This is the disc on top of a lifting AGV that carries a 200 kg rack and keeps its heading while the vehicle turns below.

Origin: the turning axis, at the slewing ring's top face. The ring is 228 mm across, with eight M8 threads on a 214 mm circle, the first at 22.5°. Two 6 mm dowels stand on the same circle at 90° and 270°. The disc turns in a 404 mm deck opening; the deck's top is at 10, and the disc must stand above it.

A 300 mm rubber pad lies on the disc. Take the full 1,962 N at the pad's edge as worst case. In the middle a camera looks up through a 40 × 2 pane, under a 99 mm cap with three M3 screws on a 76 mm circle, the first at 90°. Fixtures and hoisting eyes need M10 threads at radii 163 and 185, on both sides along the dowels' line. A ferrous-only sensor 1.5 below the disc, at radius 140 and 280°, needs a flush steel M6 screw as its target. 300 a year.

The pad overhangs the ring's screws by 150 − 107 = 43 mm. With the whole 1,962 N at its edge, spread over 100 mm of width less one 18 mm screw sink, 12 mm plate sees 6 × 84,400 / (82 × 12²) = 43 MPa. That is low for 6061-T6. The same thickness puts the top 2 mm above the deck and gives the M10 threads eight turns. Aluminium also keeps the weight down and leaves the steel target distinct to a ferrous-only sensor.

The disc is 400 mm across, so 2 mm stays free all round. Eight countersunk M8 screws lie flush under the pad. One dowel has a close hole and the other a slot, so the pair locates without fighting over its spacing.

The pane drops into a 41 mm seat 2.5 mm deep, over a 32 mm hole. A laser-cut blank is milled round and drilled from the top, and the steel target's hole is countersunk from below. The upper rim has a 1 mm chamfer, and the disc is powder coated. The threads, the dowels' hole and slot and the ring's seat are masked first: even 0.06 mm of powder a side would close the 6.02 mm hole to 5.9 mm, and the dowel would not enter.

The part in CadQuery (millimetres):

```python
"""Turntable disc."""

from math import cos, radians, sin
import cadquery as cq

EDGE_BREAK = 0.3  # on the cut edges that a hand meets: milled, or brushed on blanks too large to tumble
ZERO_R = 140
ZERO_ANGLE = 280
DISC_PCD = 214
DOWEL_D = 6
DOWEL_PLAY = 0.02
DOWEL_SLOT_L = 7.5
DOWEL_SLIP_D = DOWEL_D + DOWEL_PLAY
DISC_D, DISC_T, DISC_EDGE, FIXTURE_R = 400, 12, 1, (163, 185)
CENTRE_PCD = 76  # the cap's screws
PANE_D = 40
PANE_PLAY = 1
PANE_SEAT = 2.5
CLEAR = {3: 3.4, 4: 4.5, 5: 5.5, 6: 6.6, 8: 9, 10: 11}
CSK = 2.24  # head of ISO 10642 over its size


def polar(r, angle):
    return (r * cos(radians(angle)), r * sin(radians(angle)))


def bolt_circle(d, count, start=0):
    return [polar(d / 2, start + 360 * k / count) for k in range(count)]


CENTRE_HOLES = bolt_circle(CENTRE_PCD, 3, 90)
ZERO = polar(ZERO_R, ZERO_ANGLE)
DISC_HOLES = bolt_circle(DISC_PCD, 8, 22.5)
DISC_DOWELS = bolt_circle(DISC_PCD, 2, 90)
FIXTURE_HOLES = [(0, side * r) for r in FIXTURE_R for side in (-1, 1)]
LEAD_IN = 0.5


disc = (
    cq.Workplane("XY")
    .circle(DISC_D / 2)
    .extrude(DISC_T)
    .faces(">Z").edges().chamfer(DISC_EDGE)
    .faces("<Z").edges().chamfer(EDGE_BREAK)
)

# M10 for fixtures, and for the eyes that the vehicle is hoisted by
disc = disc.faces(">Z").workplane().pushPoints(FIXTURE_HOLES).cskHole(10, 10 + 2 * LEAD_IN, 90)

# for the zero sensor's steel target
disc = disc.faces("<Z").workplane(origin=(*ZERO, 0)).cskHole(6, CSK * 6, 90)

disc = (
    disc.faces(">Z").workplane(origin=(0, 0, DISC_T))
    .pushPoints([(0, 0)]).cboreHole(PANE_D - 8, PANE_D + PANE_PLAY, PANE_SEAT)
    .pushPoints(CENTRE_HOLES).hole(3)
    # A hole that locates and a slot that only clocks.
    .pushPoints(DISC_DOWELS[:1]).hole(DOWEL_SLIP_D)
    .pushPoints(DISC_DOWELS[1:]).slot2D(DOWEL_SLOT_L, DOWEL_SLIP_D, 90).cutThruAll()
    .pushPoints(DISC_HOLES).cskHole(CLEAR[8], CSK * 8, 90)
)

result = disc
```
